Each end of a transport robot, 2,200 x 1,300 mm in plan with R130 corners, needs a removable cover that lies level with the 4 mm middle deck, can be stepped on by one person and gives access to the wheel modules and lifting eyes. From the vehicle's centre, the middle deck ends at x = 632 mm over a support that reaches on to 652 mm, its top flat as far as 646 mm; round the other three sides lies a 42 mm wide ledge, 4 mm below deck level, whose outer edge begins 13 mm inside the body's outline. A lift bar, 900 mm long across the vehicle, reaches over the seam to x = 640 mm; when down, it lies 4 mm above deck level. Floating M4 nuts wait under it at x = 940, y = ±612 and at x = 1,062, y = ±300 mm, and the lifting eyes can rise to 4 mm below the ledge's top as the wheels follow the floor. Two recessed handles go in, each needing a 92 x 62 mm cut-out and four M3; production is 80 covers a year.

Deck level fixes the thickness at 4 mm, so the question is whether a flat sheet is stiff enough. In mild steel I estimate 2 to 3 mm of sag under a person's 1 kN, still to be tested. That is less than the 4 mm left above the lifting eyes, so no ribs are needed and the cover stays a laser-cut blank.

Its edge runs 20 mm inside the body's outline, which puts it on the ledge with 7 mm to spare outside. At the seam it starts at 633 mm, 1 mm from the middle deck, and rests on 13 mm of the support's flat top.

It weighs about 17 kg. Two handles, 455 mm to either side of the centre, let one person lift it evenly. The lift bar overlaps it by 7 mm, so with its screws out it is first drawn 10 mm outward along the ledge, and only then lifted. Four countersunk M4 screws leave the surface flat, and the floating nuts take up the shell's welding error. There are also two 16 mm ports.

The edges are broken by 0.3 mm, because the cover is handled at every service.

The model, in build123d:

```python
"""End deck. Comes off by its two handles, over the wheel modules, the lifting eyes, a scanner and two lights."""

from build123d import *

LENGTH, WIDTH, CORNER_R = 2200, 1300, 130
DECK_T, DECK_INSET = 4, 20
DECK_SEAM_X = 632  # the middle deck ends here, under the lift bar
SEAM = 1  # gap round flush panels
EDGE_BREAK = 0.3  # on the cut edges that a hand meets
DECK_END_YS = (-300, 300)
DECK_CORNER_X = 940
DECK_SCREW_INSET = 38
HANDLE_AT = (850, 455)
HANDLE_CUTOUT = (92, 62)
HANDLE_SCREWS = (53, 36)
PORT_AT, PORT_D = (927, 443), 16
CLEAR = {3: 3.4, 4: 4.5, 5: 5.5, 6: 6.6, 8: 9, 10: 11, 12: 13.5}
SINK = 2.24  # ISO 10642 head, in diameters
UNDER = (Align.CENTER, Align.CENTER, Align.MAX)


def four(x, y, at=(0, 0)):
    return [(at[0] + sx * x, at[1] + sy * y) for sx in (-1, 1) for sy in (-1, 1)]


def spots(points, z, plane):
    return Locations(*[plane.location * Pos(x, y, z) for x, y in points])


def drilled(points, d, top, depth, plane=Plane.XY):
    with spots(points, top, plane):
        Cylinder(d / 2, depth, align=UNDER, mode=Mode.SUBTRACT)


def countersunk(points, m, top, depth, plane=Plane.XY):
    drilled(points, CLEAR[m], top, depth, plane)
    with spots(points, top, plane):
        Cone(CLEAR[m] / 2, SINK * m / 2, (SINK * m - CLEAR[m]) / 2, align=UNDER, mode=Mode.SUBTRACT)


def window(points, size, r, top, depth, plane=Plane.XY):
    with BuildSketch(plane.offset(top)) as cut:
        with Locations(*points):
            RectangleRounded(*size, r)
    extrude(cut.sketch, -depth, mode=Mode.SUBTRACT)


def rims(sheet):
    """The cut edges of a flat sheet, on both faces."""
    return sheet.edges().filter_by(Plane.XY)


def holes(points, d):
    with Locations(*points):
        Circle(d / 2, mode=Mode.SUBTRACT)


def plan(inset, r=None, mode=Mode.ADD):
    """The body's outline, set in."""
    RectangleRounded(LENGTH - 2 * inset, WIDTH - 2 * inset, r or CORNER_R - inset, mode=mode)


def beyond(x):
    with Locations((x, 0)):
        Rectangle(LENGTH, 2 * WIDTH, align=(Align.MIN, Align.CENTER), mode=Mode.INTERSECT)


COVER_LEDGE_HOLES = [(DECK_CORNER_X, s * (WIDTH / 2 - DECK_SCREW_INSET)) for s in (-1, 1)] + [(LENGTH / 2 - DECK_SCREW_INSET, y) for y in DECK_END_YS]
END_HANDLES = [(HANDLE_AT[0], s * HANDLE_AT[1]) for s in (-1, 1)]
PORTS = [(PORT_AT[0], s * PORT_AT[1]) for s in (-1, 1)]
END_HANDLE_HOLES = [p for at in END_HANDLES for p in four(*HANDLE_SCREWS[::-1], at)]

with BuildPart() as deck:
    with BuildSketch():
        plan(DECK_INSET)
        beyond(DECK_SEAM_X + SEAM)
        holes(PORTS, PORT_D)
    extrude(amount=DECK_T)
    chamfer(rims(deck), EDGE_BREAK)
    drilled(END_HANDLE_HOLES, 3, DECK_T, DECK_T)
    window(END_HANDLES, HANDLE_CUTOUT[::-1], 6, DECK_T, DECK_T)
    countersunk(COVER_LEDGE_HOLES, 4, DECK_T, DECK_T)

result = deck.part
```
